This part closes the front of a small phone clamp, behind the rubber that the phone leans on. Heights count from the clamp's back, x and y from its centre, in mm.

The clamp body is a box with a 38.6 square opening. Its front edge, at 9.8, is scooped 2 deep on the two x sides, and the cover should follow it. A rubber sheet 1 thick goes on the cover, with its face at 10.3. Inside are:

- four bosses, tops at 6.2, at (±5.6, ±15.6), for 2 mm screws with heads 3.8 across and 1.7 high
- two springs at (0, ±10.5), which need a flat stop at 8.1 and push with up to 5.7 N each
- a screw head in the middle, up to 7.6
- four sliding rods along y, at x = ±10.2 and ±15.2, with heads that reach 5.1. When a jaw is pulled hard, each of its two heads lifts with about 15 N, and must stay in its channel.

We make 200,000 clamps a year.

The cover is a 1.2 mm ABS plate, injection moulded, 38.45 mm square so that it drops into the opening. Its top is at 9.3, which puts the rubber's face at 10.3, and both its faces follow the scoops. The underside is then at 8.1 in the middle, where the springs bear, and 0.5 mm above the central screw head.

Four long ribs, 1.2 mm wide at their tips, run over the rods and end at 5.2. That leaves the heads 0.1 mm of play, and a head that lifts meets a rib wherever it runs inside the box. The ribs also stiffen the thin plate.

At the bosses the plate thickens into round posts that stand on them. The screw heads sit in wells from 7.5 up and end just below the surface, so the rubber lies flat. One edge stops 0.4 mm short, which leaves room for the scar of the mould's gate.

The part in FreeCAD (millimetres):

```python
"""Clamp cover."""

import math
import FreeCAD as App
import Part
from FreeCAD import Vector

SCAR_H = 0.4
SIDES = (1, -1)
CLEAR_D = 2.3
WELL_D, WELL_BOSS_D = 4.2, 6.6
RIB_T = 1.2
PAD_T = 1
CLAMP_W = 41
CLAMP_H = 9.8
CLAMP_WALL = 1.2
SCOOP_DEPTH, SCOOP_REACH = 2, 9.5
BACK_PAD_H, COVER_T = 10.3, 1.2
COVER_H, COVER_W = BACK_PAD_H - PAD_T, CLAMP_W - 2 * CLAMP_WALL - 0.15
COVER_END_Y = COVER_W / 2 - SCAR_H  # under the back pad the cover ends short, which leaves room for the gate's scar
COVER_SCREW_X, COVER_SCREW_Y, COVER_BOSS_H, COVER_SCREW_H = 5.6, 15.6, 6.2, 7.5
ROD_H = 3.2
ROD_XS = (15.2, -10.2)
ROD_HEAD_D = 3.8


def scoop(side, below=0.0):
    """The hollow along one side of the clamp's face, lowered by so much."""
    r = ((CLAMP_W / 2) ** 2 + SCOOP_DEPTH**2) / (2 * SCOOP_DEPTH)
    along = Vector(side * SCOOP_REACH, 0, -SCOOP_DEPTH).normalize()
    centre = Vector(side * CLAMP_W / 2, 0, CLAMP_H - SCOOP_DEPTH - below) + Vector(side * SCOOP_DEPTH, 0, SCOOP_REACH).normalize() * r
    across = Vector(0, 1, 0)
    cylinder = Part.makeCylinder(r, 60)
    cylinder.Placement = App.Placement(centre - along * 20, App.Rotation(across, along.cross(across), along, "ZXY"))
    return cylinder


def clamp_face(h, width):
    """A block that is topped by the clamp's scooped face at height h."""
    block = Part.makeBox(width, width, h + 20, Vector(-width / 2, -width / 2, -20))
    return block.cut([scoop(s, CLAMP_H - h) for s in SIDES])


def rectangle(x, z, width, length):
    """A level rectangular wire, centred at x."""
    w, d = width / 2, length / 2
    return Part.makePolygon([Vector(x - w, -d, z), Vector(x + w, -d, z), Vector(x + w, d, z), Vector(x - w, d, z), Vector(x - w, -d, z)])


COVER_SCREWS = [(s * COVER_SCREW_X, t * COVER_SCREW_Y) for s in SIDES for t in SIDES]

rib_h = ROD_H + ROD_HEAD_D / 2 + 0.1
cover = Part.makeBox(COVER_W, COVER_W / 2 + COVER_END_Y, COVER_H, Vector(-COVER_W / 2, -COVER_W / 2, 0))
cover = cover.cut(clamp_face(COVER_H - COVER_T, CLAMP_W))

# ribs that keep the rods' heads in their channels
spread = 2 * (COVER_H - rib_h) * math.tan(math.radians(1))
ribs = [
    Part.makeLoft(
        [rectangle(s * x, rib_h, RIB_T, COVER_W - 1), rectangle(s * x, COVER_H, RIB_T + spread, COVER_W - 1 + spread)],
        True,
        True,
    )
    for x in ROD_XS
    for s in SIDES
]
bosses = [Part.makeCylinder(WELL_BOSS_D / 2 - 0.1, COVER_H - COVER_BOSS_H, Vector(x, y, COVER_BOSS_H)) for x, y in COVER_SCREWS]
cover = cover.multiFuse(ribs + bosses).removeSplitter()

cover = cover.cut([scoop(s, CLAMP_H - COVER_H) for s in SIDES])
for x, y in COVER_SCREWS:
    cover = cover.cut(Part.makeCylinder(WELL_D / 2, 3, Vector(x, y, COVER_SCREW_H)))
    cover = cover.cut(Part.makeCylinder(CLEAR_D / 2, 3, Vector(x, y, COVER_SCREW_H - 3)))

result = cover.removeSplitter()
Part.show(result)
```
